Please draw the spindle for a robot finger's linear actuator. It turns at up to 1,200 rpm with 0.25 N m, drives a rod with 690 N and must hold 1,340 N standing still.

Positions along the axis, from the actuator's rear pin: the reducer's 5.5 mm hub ends at 33.7 and has a cross slot 2.12 mm wide, down to 32.1. Two thrust bearings, bore 6 mm and 4.5 mm wide, are supported at their outer ends, at 32 and 41.9; the spindle passes its push to the first and its pull to the second.

The bronze nut is tapped Tr4 × 0.8 with a 3.2 mm core. Retracted, it runs from 39.1 to 49.1, and it travels 12.5 mm forward. Ahead of it the hollow rod is bored 4.1 mm, up to a plug at 59.7. The thread is greased and well enclosed. We need 2,000 a year.

All features but one are round, so the spindle is turned, from 42CrMo4, which can be hardened against wear by the nut.

The bearings leave 0.9 mm between them, from 36.5 to 37.4. A collar 8.8 mm across fills it and passes thrust either way. The journals beside it are 5.98 mm, for the 6 mm rings.

At the rear a tongue 2 mm wide and 1.6 mm long enters the hub's slot. It carries torque but no thrust, so the reducer is spared the load.

The thread begins after a groove 3 mm in diameter and 1.3 mm wide, where the threading tool runs out. That is the weakest section: 1,340 N/7.07 mm² = 190 MPa. The tip is at 59.5, 0.2 mm short of the plug when retracted. With the rod fully out, 7.9 mm of thread is still in the nut, nearly ten turns, and the flanks bear about 30 MPa at 1,340 N.

The part in build123d (millimetres):

```python
"""Finger lead screw."""

import math
from build123d import *

LEAD_IN = 0.3
THRUST = (6, 12, 4.5)
THRUST_Z = 32
THRUST_END = 41.9
SCREW_D = 4
SCREW_CORE = 3
SCREW_START = 32.2
TONGUE = (2, 1.6)
RELIEF_Z = (38.9, 40.2)
STUD_Z = {"short": 57.1, "long": 59.7}
SCREW_TIP = {kind: z - 0.2 for kind, z in STUD_Z.items()}


def turned(point, about, degrees):
    c, s, a, b = math.cos(math.radians(degrees)), math.sin(math.radians(degrees)), point[0] - about[0], point[1] - about[1]
    return about[0] + a * c - b * s, about[1] + a * s + b * c


def heading(a, b):
    return math.degrees(math.atan2(b[1] - a[1], b[0] - a[0]))


def step(point, degrees, length):
    return turned((point[0] + length, point[1]), point, degrees)


def corners(points):
    """Each corner of an outline, anticlockwise: place, radius, the heading into it and the turn that it makes."""
    if sum(a[0] * b[1] - b[0] * a[1] for a, b in zip(points, [*points[1:], points[0]])) < 0:
        points = points[::-1]
    for a, p, b in zip([points[-1], *points[:-1]], points, [*points[1:], points[0]]):
        yield p[:2], (p[2] if len(p) > 2 else 0), heading(a, p), (heading(p, b) - heading(a, p) + 180) % 360 - 180


def joined(runs, plane):
    """A sketch from corners (one point) and arcs (three points), with straight lines between them."""
    runs, edges = [[plane.from_local_coords(p) for p in run] for run in runs], []
    for run, after in zip(runs, [*runs[1:], runs[0]]):
        if len(run) == 3:
            edges.append(Edge.make_three_point_arc(*run))
        if (run[-1] - after[0]).length > 1e-6:
            edges.append(Edge.make_line(run[-1], after[0]))
    return Face(Wire(edges))


def sketch(points, plane=Plane.XY):
    """A polygon; a third number rounds that corner."""
    runs = []
    for p, r, way, turn in corners(points):
        half = math.radians(abs(turn) / 2)
        crown = step(p, way + turn / 2 + math.copysign(90, turn), r / math.cos(half) - r)
        runs.append([step(p, way, -r * math.tan(half)), crown, step(p, way + turn, r * math.tan(half))] if r else [p])
    return joined(runs, plane)


def oblong(a0, a1, b0, b1, r=0):
    return [(a0, b0, r), (a1, b0, r), (a1, b1, r), (a0, b1, r)]


def level(z=0):
    return Plane.XY.offset(z)


CUT = Mode.SUBTRACT


def spin(profile):
    """Revolves an outline of radii and heights about z."""
    revolve(sketch(profile, Plane.XZ), Axis.Z)


JOURNAL_R, COLLAR_R, COLLAR_Z = THRUST[0] / 2 - 0.01, 4.4, (THRUST_Z + THRUST[2], THRUST_END - THRUST[2])  # the shaft rings are bonded on
SCREW_REAR = [(JOURNAL_R - LEAD_IN, SCREW_START), (JOURNAL_R, SCREW_START + LEAD_IN), (JOURNAL_R, COLLAR_Z[0]), (COLLAR_R, COLLAR_Z[0])]


def screw_front(kind):
    r, tip = SCREW_D / 2 - 0.01, SCREW_TIP[kind]
    return [(r - 0.5, tip), (r, tip - LEAD_IN), (r, RELIEF_Z[0]), (JOURNAL_R - 0.2, RELIEF_Z[0]), (JOURNAL_R, RELIEF_Z[0] - 0.2), (JOURNAL_R, COLLAR_Z[1]),
            (COLLAR_R, COLLAR_Z[1])]


kind = "long"

with BuildPart() as screw:
    spin([(0, SCREW_START), *SCREW_REAR, *screw_front(kind)[::-1], (0, SCREW_TIP[kind])])
    revolve(sketch(oblong(SCREW_CORE / 2, SCREW_D / 2, *RELIEF_Z), Plane.XZ), Axis.Z, mode=CUT)  # the thread runs out in this groove
    for y0, y1 in ((TONGUE[0] / 2, 4), (-4, -TONGUE[0] / 2)):  # a tongue for the reducer's slotted hub
        extrude(sketch(oblong(-4, 4, y0, y1), level(SCREW_START)), TONGUE[1], mode=CUT)

result = screw.part
```
